Fixed anchor for one leaf spring in a shaker's table guide. Datum: on the base plate's top, midway between two screw holes; y along the holes, z up, x towards the leaf.

- Base plate, 4 mm thick: M5 x 16 screws from below at y=±13.
- The leaf lies against a face at x=8. Its grip, 12 wide and 35 high, is centred at y=14, z=54.5, with M5 screws at z=46 and 63. From y=20 the leaf must be free.
- A moving frame bar begins at y=23, on the side away from the leaf.
- The leaf brings up to 7.5 N m in its own plane and 7.5 N across it, reversing at 500 rpm for days.
- The post must not give noticeably: its lean adds to the table's tilt.
- Indoors; 4,000 a year.

Stiffness matters here more than strength, so the post is a solid block with its long side in the leaf's plane: 16 x 40 mm, 72 high. At the lower clamp thread the leaf's 7.5 N m gives 7,500 / 3,060 = 2.5 MPa. Aluminium 6061-T6 flat bar is sawn to height, drilled and tapped; nothing else needs shaping.

The edge at y=20 is also the edge of the grip, so the leaf's free length begins exactly there, and the moving bar passes 3 mm away. The top is level with the leaf's upper edge.

Two M5 threads go right through the 16 mm for the clamp. The foot has two blind M5 threads, 14 deep; the screws fill 12 mm of them. They stand 26 mm apart along the direction in which the leaf tries to tip the post.

The model, in OpenSCAD:

```openscad
// Spring post.

$fn = 96;

BOTTOM = 16;
BASE_T = 4;
DECK = BOTTOM + BASE_T;
LEAF_Z = 74.5;
LEAF_H = 35;
SPAN = 144;
GRIP = 12;
GRIP_SCREWS = [[0, -8.5], [0, 8.5]];
BAR_X = 90;
POST = [16, 40];
POST_SCREWS = [[0, -13], [0, 13]];
OUTER_X = BAR_X + 1.5 * GRIP;
POST_AT = [OUTER_X - POST[0] / 2, (GRIP - SPAN - POST[1]) / 2];
POST_H = LEAF_Z + LEAF_H / 2 - DECK;
eps = 0.01;

// A pattern of points.
module spread(points) {
    for (p = points) translate(p) children();
}

// The room of a blind tapped hole, from z = 0 down.
module blind_thread(d, tapped, drilled) {
    core = lookup(d, [[2.5, 2.05], [3, 2.5], [4, 3.3], [5, 4.2]]) / 2;
    rotate_extrude()
        polygon([
            [0, eps], [0, -drilled - 0.6 * core], [core, -drilled],
            [core, -tapped], [d / 2, -tapped], [d / 2, eps]
        ]);
}

// The middle of a leaf's clamped end, Z pointing out along its screws.
module grip_at(x, y, facing = 0) {
    translate([x, y, LEAF_Z]) rotate([90, 0, facing]) children();
}

module post() {
    difference() {
        translate([-POST[0] / 2, -POST[1] / 2, 0])
            cube([POST[0], POST[1], POST_H]);

        rotate([180, 0, 0])
            spread(POST_SCREWS)
                blind_thread(5, 14, 17);

        translate([-POST_AT[0], -POST_AT[1], -DECK])
            grip_at(OUTER_X, -SPAN / 2, 90)
                spread(GRIP_SCREWS)
                    cylinder(r = 2.5, h = 2 * (POST[0] + eps), center = true); // M5
    }
}

post();
```
